A gearbox with a pinion turns a large toothed ring, and this piece holds the gearbox. The datum is the pinion's axis at the top of a 20 mm aluminium frame; x is right, y forward.

The gearbox hangs in a notch in the frame, from x = −34 to 34, closed at y = 34 and open to the rear. Its face is level with the frame's top. It has a 50 mm spigot, 7 high, and four M5 threads on a 70 mm circle at 45° to the axes.

The ring's centre is at (−71, 160). Its teeth reach out to 152.5 mm radius, and their underside is 10 mm above the frame. On the frame, the ring's fixed part has a radius of 122.4.

To set the backlash, the gearbox must shift 1 mm each way. The teeth push with up to 2 kN. You may thread the frame. Build 300 a year.

The plate lies on the frame, partly under the ring's teeth, so height decides. At 6 mm, with button heads of 2.75, it reaches 8.75 of the 10 mm available. Laser-cut S235 is flat and stiff enough, and needs only its gearbox screw holes drilled.

A disc of 44 mm radius overlaps the notch by 10 mm and stays about 8 mm clear of the ring's fixed part. A 50.4 mm hole centres the gearbox on its spigot.

Three ears reach past the notch, at (45, −10), (45, 22) and (−45, −6). There the taller M8 heads stand outside the ring's teeth, and the frame keeps 7 mm of metal beside each thread.

The ear holes are 10 mm for M8, which gives the 1 mm of shift each way. Friction then has to hold the setting: three screws at about 15 kN and a friction of 0.15 hold 6.7 kN, against 2 from the teeth.

The model, in FreeCAD:

```python
"""Turn plate."""

import math
import FreeCAD as App
import Part
from FreeCAD import Vector

CLEAR = {3: 3.4, 4: 4.5, 5: 5.5, 6: 6.6, 8: 9, 10: 11, 12: 12.5}
SPIGOT_PLAY = 0.4
SERVO_SPIGOT = 50
SERVO_CIRCLE = 70
TURN_PLATE_R = 44
TURN_PLATE_T = 6
TURN_EARS = [(45, -10), (45, 22), (-45, -6)]
EAR_R = 10
EAR_HOLE = 10


def polar(r, angle):
    return (r * math.cos(math.radians(angle)), r * math.sin(math.radians(angle)))


def ring_of(circle, count, start=0):
    return [polar(circle / 2, start + 360 * k / count) for k in range(count)]


def holes(places, d):
    return [Part.makeCylinder(d / 2, TURN_PLATE_T + 2, Vector(x, y, -1)) for x, y in places]


def lobed(lobes):
    """The outline that a string takes round circles (x, y, r), given counter-clockwise; a negative r is passed on its other side."""
    edges, spans = [], []
    for (ax, ay, ar), (bx, by, br) in zip(lobes, lobes[1:] + lobes[:1]):
        way = math.degrees(math.atan2(by - ay, bx - ax) - math.acos((ar - br) / math.hypot(bx - ax, by - ay)))
        spans.append((way, Vector(ax, ay, 0) + Vector(*polar(ar, way), 0), Vector(bx, by, 0) + Vector(*polar(br, way), 0)))
    for (x, y, r), (before, _, start), (after, end, far) in zip(lobes, spans[-1:] + spans, spans):
        sweep = (after - before) % 360 - (360 if r < 0 else 0)
        middle = Vector(x, y, 0) + Vector(*polar(r, before + sweep / 2), 0)
        edges += [Part.Arc(start, middle, end).toShape(), Part.LineSegment(end, far).toShape()]
    return Part.Face(Part.Wire(edges))


TURN_HOLES = ring_of(SERVO_CIRCLE, 4, 45)


def make_turn_plate():
    """Carries the turn gearbox. It shifts 1 each way under its screws, to set the backlash at the ring's high point."""
    middle, ears = (0, 0, TURN_PLATE_R), [(x, y, EAR_R) for x, y in TURN_EARS]
    plate = lobed([middle, *ears[:2], middle, ears[2]]).extrude(Vector(0, 0, TURN_PLATE_T))
    return plate.cut(
        holes([(0, 0)], SERVO_SPIGOT + SPIGOT_PLAY)
        + holes(TURN_HOLES, CLEAR[5])
        + holes(TURN_EARS, EAR_HOLE)
    )


result = make_turn_plate()
Part.show(result)
```
